A fan rotor of about 0.24 kg turns at 4,100 rpm on two ball bearings with 6 mm bores, for five years without a stop. From the rear bearing's rear face, the inner rings lie at 0 to 6 mm and 22 to 28 mm. The rotor's bush, with a 5.97 mm bore, grips the shaft from 35 to 42.3 mm. A spring preloads the bearings, so both inner rings must be free to slide along the shaft. Behind the rear ring a standard 6 × 0.7 mm circlip holds the rotor against about 23 N. A cover closes the space 4 mm behind that ring. The air is damp; 50,000 shafts are needed each year.

One diameter, 5.99 mm, serves both fits: it slides in the 6 mm inner rings and presses 0.02 mm tight into the bush. The shaft can therefore be ground centreless in one pass. Stainless steel 420 resists the damp and can be hardened, so the sliding rings don't wear it; it is turned first, then hardened and ground.

The shaft is 44.8 mm long, flush with the bush at the front and 1.5 mm short of the cover at the rear. The circlip's groove is 5.7 mm in diameter and 0.8 mm wide. Its shoulder has 2.7 mm², so 23 N presses on it with less than 9 MPa.

Bending is slight. The rotor's weight of 2.4 N, taken at the bush's mouth, acts 10 mm from the front bearing's middle and gives 24 / 21 = 1.1 MPa. Both ends are chamfered to enter the bush and the rings.

The model, in CadQuery:

```python
"""Shaft. Slides in the inner rings, so that the spring can preload them; pressed in until it is flush with the bush.
z runs toward the front, from 5 mm behind the rear bearing's rear face."""

import cadquery as cq

BEARING_Z = (5, 27)
SHAFT_D = 5.99
SHAFT_Z = 2.5
GROOVE_D, GROOVE_W, CLIP_T = 5.7, 0.8, 0.7  # DIN 471, size 6
CROWN_Z = 45
BUSH_TOP = 2.3
SHAFT_TOP = CROWN_Z + BUSH_TOP

groove, r, root = BEARING_Z[0] - CLIP_T, SHAFT_D / 2, GROOVE_D / 2

result = (
    cq.Workplane("XZ")
    .polyline([
        (0, SHAFT_Z), (r - 0.4, SHAFT_Z), (r, SHAFT_Z + 0.4),
        (r, groove), (root, groove), (root, groove + GROOVE_W), (r, groove + GROOVE_W),
        (r, SHAFT_TOP - 0.8), (r - 0.3, SHAFT_TOP), (0, SHAFT_TOP),
    ])
    .close()
    .revolve(360, (0, 0, 0), (0, 1, 0))
)
```
